This part stands on the rear cross beam of a spraying drone and holds the battery's 300 A socket and the bar on which the battery's hook catches. Datum is the middle of the beam's top face, which is 35 mm wide and slopes down 11° to the rear; forward and up are measured along and square to that face. Four flush M4 rivet nuts sit in it, 58 and 86 mm either side of centre and 3.5 mm behind the datum. The socket's foot, 104 x 20 mm with M4 holes 90 mm apart, must lie level, its centre 26 mm forward and 33.5 mm up; two 10 mm leads leave its underside 15 mm either side of centre and run rearward 27 mm above the beam. The bar, 10 x 64 mm, lies across, 5.5 mm forward and 39 mm up, and takes 220 N upward. Level with the beam's top face, the battery must stay 20 mm ahead of the beam's front. We need 2000 a year.

Socket, bar and battery stop all have fixed places over one beam, so one moulding carries them and keeps them in line. It is PA6-GF30 in a V0 grade, because a worn 300 A contact can get hot.

The socket sits on a hollow tower, 110 x 27 mm, whose roof is cut at 11° to the beam and so lies level. Walls are 2.5 mm and the roof 3.5, where the socket's screws clamp. Two slots, 12 mm wide at their foot, open through roof and rear wall, so the socket goes in with its leads on.

Behind the tower two cheeks, about 4 mm thick, take the bar between them on M4 screws. Each carries 110 N. The battery's hook reaches the bar in the 20 mm between the leads.

Two tapered lugs in front of the tower end 24 mm ahead of the beam and keep the battery off it. A 3 mm foot, 196 mm long, spreads the load over four M4 screws.

The model, in build123d:

```python
"""Socket bracket. Carries the battery socket level and the catch bar, whose hook goes between the leads; its lugs keep the battery off the beam.
Drawn from the middle of the drone's frame, y forward along the beam's slope and z square to its top face: the brief's datum lies at (0, -279.5, 30)."""

import math
from collections import namedtuple
from build123d import *

DRAFT = 1
WALL = 2.5                       # moulded walls
FRAME_Z, FRAME_PITCH = 472, 11
BEAM_W = 35
BEAM_H = 60
CROSS_Y = 279.5
BEAM_TOP = BEAM_H / 2
CROSS_OUT = CROSS_Y + BEAM_W / 2
BATTERY_X = 15
BATTERY_LEAD_Z = 57
SOCKET_TOWER, SOCKET_Z, SOCKET_SCREWS, SOCKET_Y, SOCKET_FOOT = (55, -270, -243), 486, (-45, 45), -261, [(x, -283) for x in (-86, -58, 58, 86)]
SOCKET_TOP = 3.5
CATCH_BAR_AT = (-274, 69)
CHEEK_X = 32
SOCKET_LUG = (34, 5, 20)
PITCH = {3: 0.5, 4: 0.7, 6: 1}
CLEAR = {3: 3.4, 4: 4.5, 6: 6.6}
sin, cos, tan = (lambda a, f=f: f(math.radians(a)) for f in (math.sin, math.cos, math.tan))
HERE, FLIP = Location(), Rot(180, 0, 0)
ALONG_Y = Location(Plane.XZ)
SIDES = (1, -1)
FRAME = Pos(0, 0, FRAME_Z) * Rot(FRAME_PITCH, 0, 0)


def point(place, *xyz):
    return (place * Pos(*xyz)).position


def way(place, *xyz):
    return (point(place, *xyz) - place.position).normalized()


def rect(w, h, r=0, x=0, y=0):
    return [(x + i * w / 2, y + j * h / 2, r) for i, j in ((1, 1), (-1, 1), (-1, -1), (1, -1))]


def span(x0, x1, y0, y1, r=0):
    return rect(abs(x1 - x0), abs(y1 - y0), r, (x0 + x1) / 2, (y0 + y1) / 2)


def outline(corners, inset=0):
    """The sketch of an outline, moved in by inset."""
    spots = [Vector(c[0], c[1]) for c in corners]
    hand = math.copysign(1, sum(p.cross(q).Z for p, q in zip(spots, spots[1:] + spots[:1])))
    runs = []
    for corner, before, p, after in zip(corners, spots[-1:] + spots[:-1], spots, spots[1:] + spots[:1]):
        a, b = (p - before).normalized(), (after - p).normalized()
        p += Vector(-a.Y - b.Y, a.X + b.X) * (hand * inset / (1 + a.dot(b)))
        if len(corner) < 3 or not corner[2]:
            runs.append([p])
            continue
        r, half = max(corner[2] - math.copysign(1, a.cross(b).Z * hand) * inset, 0.3), a.get_angle(b) / 2
        runs.append([p - a * r * tan(half), p + (b - a).normalized() * r * (1 / cos(half) - 1), p + b * r * tan(half)])
    edges = []
    for run, following in zip(runs, runs[1:] + runs[:1]):
        edges += [Edge.make_three_point_arc(*run)] if len(run) == 3 else []
        edges += [Edge.make_line(run[-1], following[0])] if (following[0] - run[-1]).length > 1e-6 else []
    return Face(Wire(edges))


def pad(corners, z0, z1, draft=DRAFT, at=HERE, inset=0, lean=0, mode=Mode.ADD):
    """An outline at z0, raised or sunk to z1; it narrows by the draft, and may lean toward y."""
    foot = at * Pos(0, 0, z0) * outline(corners, inset)
    if not draft and not lean:
        return extrude(foot, z1 - z0, dir=way(at, 0, 0, 1), mode=mode)
    return loft([foot, at * Pos(0, (z1 - z0) * tan(lean), z1) * outline(corners, inset + abs(z1 - z0) * tan(draft))], ruled=True, mode=mode)


def turned(profile, at=HERE, mode=Mode.ADD):
    """A profile of (radius, z) revolved about z."""
    return revolve(at * ALONG_Y * outline(profile), Axis(at.position, way(at, 0, 0, 1)), mode=mode)


def facet(through, normal, inset=0):
    """Cuts away what lies beyond a plane."""
    normal = Vector(normal).normalized()
    split(bisect_by=Plane(Vector(through) - normal * inset, z_dir=normal), keep=Keep.BOTTOM)


CUT = Mode.SUBTRACT
ASIDE = Mode.PRIVATE
Drilling = namedtuple("Drilling", "at along d depth thread reamed sink", defaults=[0])


def drilled(place, d, depth, reamed=False):
    """A hole that starts at place and runs down its -z."""
    return Drilling(place.position, way(place, 0, 0, -1), d, depth, 0, reamed)


def drill(holes):
    tools = []
    for hole in holes:
        r, core = hole.d / 2, (hole.d - (PITCH[hole.d] if hole.thread else 0)) / 2
        step = [(r, hole.thread), (core, hole.thread)] if 0 < hole.thread < hole.depth else []
        core = core if step else r
        mouth = [(hole.sink / 2, -1), (hole.sink / 2, 0), (r, hole.sink / 2 - r)] if hole.sink else [(r, -1)]
        profile = [(0, -1), *mouth, *step, (core, hole.depth), (0, hole.depth + core * tan(31))]
        tools.append(turned(profile, Location(Plane(hole.at, z_dir=hole.along)), ASIDE))
    add(tools, mode=CUT)


ON_FRAME = FRAME.inverse()
SOCKET = ON_FRAME * Pos(0, SOCKET_Y, SOCKET_Z)
BAR = Pos(0, *CATCH_BAR_AT) * Rot(0, 90, 0)


def socket_bracket_holes():
    holes = [drilled(Pos(x, y, BEAM_TOP + 3), CLEAR[4], 3) for x, y in SOCKET_FOOT] + [drilled(SOCKET * Pos(x, 0), CLEAR[4], SOCKET_TOP + 0.5) for x in SOCKET_SCREWS]
    return holes + [drilled(BAR * turn * Pos(0, 0, CHEEK_X + 4), CLEAR[4], 5) for turn in (HERE, FLIP)]


def socket_tower(wall):
    x, y0, y1 = SOCKET_TOWER
    with BuildPart() as tower:
        pad(span(-x, x, y0, y1, 6), BEAM_TOP, BEAM_TOP + 40, inset=wall)
        facet(SOCKET.position, way(SOCKET, 0, 0, 1), SOCKET_TOP * wall / WALL)
    return tower.part


moulded = False

top = BEAM_TOP + 3
with BuildPart() as bracket:
    pad(span(-98, 98, -CROSS_OUT + 3, -252, 3), BEAM_TOP, top)
    for s in SIDES:
        pad(span(s * 67, s * 76, -256, -244), BEAM_TOP, top)
        pad(span(s * 92, s * 98, -256, -244), BEAM_TOP, top)
        pad(span(s * (CHEEK_X + 0.1), s * (CHEEK_X + 4), CATCH_BAR_AT[0] - 8, SOCKET_TOWER[1] + 3, 1), top, CATCH_BAR_AT[1] + 7, 0.5, inset=-0.3)
        (x, reach, high), y = SOCKET_LUG, SOCKET_TOWER[2]
        pad([(s * x - 4.5, y - 1.5), (s * x + 4.5, y - 1.5), (s * x + 1.5, y + reach, 1), (s * x - 1.5, y + reach, 1)], BEAM_TOP, BEAM_TOP + high, 1.5)
    add(socket_tower(0))
    add(socket_tower(WALL), mode=CUT)
    for s in SIDES:
        pad(rect(12, 25, 0, s * BATTERY_X, SOCKET_TOWER[1] + 10.5), BATTERY_LEAD_Z - 7, BATTERY_LEAD_Z + 20, -3, mode=CUT)
    if not moulded:
        drill(socket_bracket_holes())

result = bracket.part
```
